Wafers of 150 mm go into our oxidation furnace in a boat: four lengthwise rails between two end pieces. Please design the end piece. One boat comes with each furnace, so that makes 40 a year.

Positions are from the axis of the furnace tube, which has a 204 mm bore:
- **Carrier:** the boat stands on two quartz sheaths, 23 mm in diameter, 28 mm to each side and 76 mm below. It must find its place sideways by itself.
- **Rails:** 12 mm quartz rods, fused square to the inner face. Two are 78.5 mm to each side and 14 mm above; two are 54.9 mm to each side and 40.9 mm below. The lower pair carries the wafers.

A full boat weighs 1 kg. Boats stand end to end at 143 mm, so the outer face must be flat. Gas flows along the tube and should reach all wafers. Nothing may come within 5 mm of the tube's wall. Expect 1,200 °C, oxygen, steam and acid cleaning.

The rails are quartz and get fused on, so the ends must be quartz too. That also suits the acid and the wafers' purity, but 1,200 °C only for occasional runs, as the strength shows. Each end is cut from flat 4 mm plate, which gives the plain outer face that boats standing end to end need.

**Shape.** It is a U, open at the top. It joins the four rails round the outside and leaves the middle free for the gas. The arms end 23 mm above the axis, just over the upper rails.

**Feet.** A 90° vee sits on each sheath and centres the boat. The vee's apex has a 5 mm radius, so the 23 mm sheath touches only the flanks and no crack starts in a sharp corner.

**Clearance.** The outline stays within about 90 mm of the axis, so the wall is more than 11 mm away.

**Strength.** Each lower rail puts 2.5 N on an end, 27 mm outside the vee. Over the vee at least 15 mm of height remains: 2.5 × 27 / (4 × 15² / 6) = 0.45 MPa, which is very little for cold quartz. At 1,200 °C, though, quartz creeps. Its viscosity is then about 2 × 10¹² Pa·s, so 0.45 MPa stretches it by 0.45 × 10⁶ / (3 × 2 × 10¹²) = 7.5 × 10⁻⁸ a second, or about 0.03% an hour, and the arms spread under the wafers. The plate is deeper beside the vee, so each side bends about as much as 11 mm of the 15 mm section would. At the upper rail, some 70 mm higher, that makes 7.5 × 10⁻⁸ / 7.5 × 11 × 70 × 3,600 = 0.03 mm an hour. Measure across the arms, 176 mm when new, before each run at that heat, and replace the boat once they stand 2 mm wider: the upper rails then still overlap the wafers' edges by 1.5 mm a side. That point comes after only some 30 hours at 1,200 °C, so this boat doesn't meet regular work at that heat: for that, the whole boat, rails included, must be silicon carbide.

CAD program (CadQuery, mm):

```python
"""Boat end."""

from math import sqrt
import cadquery as cq

ROD_Y = 28
SHEATH_D = 23
SHEATH_DROP = 76
BOAT_END_T = 4
WAFER_RISE = 14


def prism(points, height):
    """A prism through points (u, v), or (u, v, radius) where the corner is round."""
    body = cq.Workplane("XY").polyline([point[:2] for point in points]).close().extrude(height)
    for u, v, radius in (point for point in points if len(point) == 3):
        body = body.edges(cq.selectors.NearestToPointSelector((u, v, height / 2))).fillet(radius)
    return body


def make_boat_end():
    apex = SHEATH_D / sqrt(2) - SHEATH_DROP  # a vee sits on each sheath
    half = [
        (ROD_Y - 12, apex - 12),
        (ROD_Y, apex, 5),
        (ROD_Y + 12, apex - 12),
        (52, apex - 12, 5),
        (88, -24, 20),
        (88, WAFER_RISE + 9, 6),
        (70, WAFER_RISE + 9, 6),
        (68, -10, 20),
        (30, -46, 20),
    ]
    return prism(half + [(-x, *rest) for x, *rest in half[::-1]], BOAT_END_T)


result = make_boat_end()
```
